The rod links a robot's balancing springs to the crank on its arm. It is always in tension, up to 27.5 kN, and slides about 210 mm at each full stroke of the shoulder.

Datum is its end at the spring seat. There it enters a 45 mm socket, 6 mm deep, and an M20 screw reaches 31 mm into it. The shoulder of the rod eye lies 486 mm from the datum; the eye has an M24 thread, open for 36 mm. Between them the rod runs in two PTFE-lined bushes of 45 mm bore, behind a rubber wiper. In service the bushes never come nearer than 120 mm to the datum. The eye is tightened on the bench, so the rod must be held against turning. The rod then goes in through the wiper and both bushes, seat end first. Dust settles on the outer end. 200 a year.

PTFE bushes and a wiper want a hard, smooth surface, so I take bright 42CrMo4 bar, grind it centreless to 44.9 mm and hard chrome it.

The thinnest place sets the strength. Behind the M24 thread is a 19.6 mm relief, 6 mm long, so that the rod's shoulder seats fully on the eye: 27,500 / 302 = 91 MPa. The full diameter gives that shoulder a broad face and leaves 12 mm of wall round the M20 thread, which is 36 mm deep.

The stud is 34 mm long, 28 of it threaded, and stops 2 mm short of the end of the eye's thread.

For the spanner I mill two flats, 36 mm apart, between 55 and 81 mm from the seat end. In service the bushes stay beyond 120 mm, so no edge runs into them. At assembly, though, the flats pass the wiper and both bushes once, and on the full diameter their edges could nick the wiper's lip and score the PTFE. So I first turn a neck of 42 mm there, from 52 to 84 mm, which sets the flats' edges 1.4 mm below the rod's surface. A lip that starts cleanly over the seat end, 43.3 mm across inside its chamfer, doesn't reach them. At both ends of the neck a slope of 17° leads lip and bushes back to the full diameter; the slopes end at 48 and 88 mm, and are polished before the rod is chromed. They begin at 42.5 mm across, which leaves a step of 0.25 mm at each end of the neck; such a lip doesn't reach that either. The flats are still 21.6 mm wide, a little more than those of a 36 mm hexagon.

The model, in build123d:

```python
"""Balancer rod, along z. Its end at the spring seat, the datum, lies at z = 8; the stud points to +z."""

import math
from collections import namedtuple
from build123d import *

PITCH = {3: 0.5, 4: 0.7, 5: 0.8, 6: 1, 8: 1.25, 10: 1.5, 12: 1.75, 16: 2, 20: 2.5, 24: 3}
ROD_D = 45
ROD_LENGTH = 494
WAYS = {"+X": (1, 0, 0), "-X": (-1, 0, 0), "+Y": (0, 1, 0), "-Y": (0, -1, 0), "+Z": (0, 0, 1), "-Z": (0, 0, -1)}
Flat = namedtuple("Flat", "name way at size above", defaults=(16,))  # a milled face, size along and across
Seat = namedtuple("Seat", "name way spots d depth lead above", defaults=(0, 0, 12))  # a round recess or spot face
Holes = namedtuple("Holes", "name way spots d depth kind through pitch point", defaults=("drill", True, None, 140))  # kind: drill, tap or ream; point: the drill's angle
Slots = namedtuple("Slots", "name way spots d depth travel")  # drawn out along x
Turned = namedtuple("Turned", "outside inside edge", defaults=((), 0.8))  # steps of (diameter, from, to) along z, and their chamfer


def facing(way, at=(0, 0, 0)):
    """The plane at a point whose normal is that way: an axis by its name, or a vector."""
    return Plane(at, (0, 1, 0) if "X" in way else (1, 0, 0), WAYS[way]) if way in WAYS else Plane(at, z_dir=way)


def tapped(name, way, spots, thread, depth, through=False, pitch=None):
    return Holes(name, way, spots, thread, depth, "tap", through, pitch or PITCH[thread])


def cutter_outline(feature):
    """Half the section of the room that a seat or hole takes, as (radius, height)."""
    r, depth = feature.d / 2, feature.depth
    if isinstance(feature, Seat):
        mouth = [(r + feature.lead, feature.above), (r + feature.lead, 0), (r, -feature.lead)] if feature.lead else [(r, feature.above)]
        return [(0, feature.above), *mouth, (r, -depth), (0, -depth)]
    if feature.through:
        return [(0, 3), (r, 3), (r, -depth - 1), (0, -depth - 1)]
    cone = math.tan(math.radians(90 - feature.point / 2))
    if feature.kind != "tap":
        return [(0, 3), (r, 3), (r, -depth), (0, -depth - r * cone)]
    core, floor = r - feature.pitch / 2, depth + 3 * feature.pitch
    return [(0, 3), (r, 3), (r, -depth), (core, -depth), (core, -floor), (0, -floor - core * cone)]


def revolved(points, plane=Plane.XY):
    """A solid of revolution about the plane's normal; a point is (radius, height) or (radius, height, fillet)."""
    with BuildPart(mode=Mode.PRIVATE) as solid:
        revolve(Plane.XZ * rounded_outline(points), Axis.Z)
    return plane.location * solid.part


def rounded_outline(points, radius=0):
    """A polygon with its corners rounded, each by its own third number or by the radius."""
    with BuildSketch(mode=Mode.PRIVATE) as sketch:
        Polygon(*[p[:2] for p in points], align=None)
        for point in points:
            if size := point[2] if len(point) > 2 else radius:
                fillet(sketch.vertices().sort_by_distance((*point[:2], 0))[0], size)
    return sketch.face()


def oblong(length, width, corner, at=(0, 0)):
    return rounded_outline([(at[0] + i * length / 2, at[1] + j * width / 2) for i, j in ((-1, -1), (1, -1), (1, 1), (-1, 1))], corner)


def slab(face, start, end, draft=0, edge=0, plane=Plane.XY):
    """An outline drawn out from one height to another, with draft, and its far edge rounded."""
    with BuildPart(mode=Mode.PRIVATE) as solid:
        extrude(Face(face.outer_wire()), abs(end - start), taper=draft)
        rises = solid.part.center().Z > 0
        if edge:
            fillet(solid.faces().sort_by(Axis.Z)[-1 if rises else 0].edges(), edge)
        if rises != (end > start):
            mirror(about=Plane.XY, mode=Mode.REPLACE)
    return plane.location * Pos(0, 0, start) * solid.part


def machine(features):
    """Cuts faces, seats and holes in the part that is being built."""
    for feature in features:
        if isinstance(feature, Flat):
            add(slab(oblong(*feature.size, 10), 0, feature.above, plane=facing(feature.way, feature.at)), clean=False, mode=Mode.SUBTRACT)
        elif isinstance(feature, Slots):
            with BuildSketch(*[facing(feature.way, spot) for spot in feature.spots], mode=Mode.PRIVATE) as slots:
                SlotCenterToCenter(feature.travel, feature.d)
            extrude(slots.sketch, -feature.depth, mode=Mode.SUBTRACT)
        else:
            cutter = revolved(cutter_outline(feature))
            with Locations(*[facing(feature.way, spot) for spot in feature.spots]):
                add(cutter, clean=False, mode=Mode.SUBTRACT)


def stepped(steps, edge, inside=False):
    """The (radius, z) outline of turned steps, with each edge chamfered; a step may give its own upper and lower chamfer, or a cone as (radial, along)."""
    sense, points = -1 if inside else 1, []
    for k, (d, low, high, *own) in enumerate(steps):
        proud = [not 0 <= n < len(steps) or sense * (d - steps[n][0]) > 2 * edge for n in (k - 1, k + 1)]
        top, foot = (size if isinstance(size, tuple) else (size, size) for size in (*own, edge, edge)[:2])
        points += [(d / 2 - sense * foot[0], low), (d / 2, low + foot[1])] if proud[0] else [(d / 2, low)]
        points += [(d / 2, high - top[1]), (d / 2 - sense * top[0], high)] if proud[1] else [(d / 2, high)]
    return points


def section(turned):
    """The half section of a turned piece, to be revolved about z."""
    outer = stepped(turned.outside, turned.edge)
    inner = stepped(turned.inside, turned.edge, True) or [(0, outer[0][1]), (0, outer[-1][1])]
    return Plane.XZ * rounded_outline(outer + inner[::-1])


ROD_THREAD, ROD_STUD, ROD_SOCKET, ROD_FLATS, ROD_FLATS_AT = 24, 34, 8, 36, 76  # in service the spanner flats stay clear of the bushes
ROD_NECK_D, ROD_NECK, ROD_SLOPE = 42, (ROD_FLATS_AT - 16, ROD_FLATS_AT + 16), (1.2, 4)  # at assembly the neck keeps the flats' edges off wiper and bushes; slope at its ends as (radial, along), polished
ROD = Turned([(ROD_D - 0.1, ROD_SOCKET, ROD_NECK[0], ROD_SLOPE), (ROD_NECK_D, *ROD_NECK), (ROD_D - 0.1, ROD_NECK[1], ROD_LENGTH, 0.8, ROD_SLOPE), (ROD_THREAD - 4.4, ROD_LENGTH, ROD_LENGTH + 6), (ROD_THREAD, ROD_LENGTH + 6, ROD_LENGTH + ROD_STUD, 2)])
ROD_CUTS = [tapped("seat screw", "-Z", [(0, 0, ROD_SOCKET)], 20, 36), *[Flat("spanner flat", way, (side * ROD_FLATS / 2, 0, ROD_FLATS_AT), (70, 26)) for way, side in (("+X", 1), ("-X", -1))]]
steps = ROD
cuts = ROD_CUTS

with BuildPart() as piece:
    revolve(section(steps), Axis.Z)
    machine(cuts)

result = piece.part
```
